A drone lands on two long feet, one at the bottom of each leg. This part is the bar between a foot's rubber ends.

- The leg ends in a cross socket with a 20.3 mm bore, 62 mm long; its middle is the datum. A 2.9 mm tapping screw enters there from the inboard side.
- A rubber cap goes on each end: 19.6 mm socket, 26 mm deep. It touches the ground 9.5 mm inboard of the bar's end and adds 6 mm to the length.
- The ground contacts must lie at least 240 mm from the middle, against tipping.
- At most 600 mm over the caps.
- A hard, level landing puts 430 N on the foot, shared by both caps.
- Grass, gravel, water. 80 a year.

Stable footing asks for length, and length asks for bending strength. A drawn 6061-T6 tube, 20 mm outside with a 1 mm wall, fits both the leg's socket and the tight rubber caps.

Sawn to 548 mm, it touches the ground 264 mm from the middle and measures 560 mm over the caps. In a level landing each cap takes 215 N, 233 mm from the end of the leg's socket. That is 50 N m over 270 mm³, or 186 MPa, against a yield near 275 MPa. If one cap takes the whole 430 N, the tube bends. I accept that, since a thicker wall would weigh more.

One 2.3 mm pilot hole in the middle takes the screw. It lies on the inboard side, close to the neutral axis of the landing load.

CAD program (CadQuery, mm):

```python
"""Skid tube."""

import cadquery as cq

PILOT = 2.3
TUBE_WALL = 1
SKID_D = 20
SKID_LEN = 548

tube = (
    cq.Workplane("YZ")
    .workplane(offset=-SKID_LEN / 2)
    .circle(SKID_D / 2)
    .circle(SKID_D / 2 - TUBE_WALL)
    .extrude(SKID_LEN)
)
pilot_hole = cq.Workplane("XZ").circle(PILOT / 2).extrude(SKID_D)

result = tube.cut(pilot_hole)
```
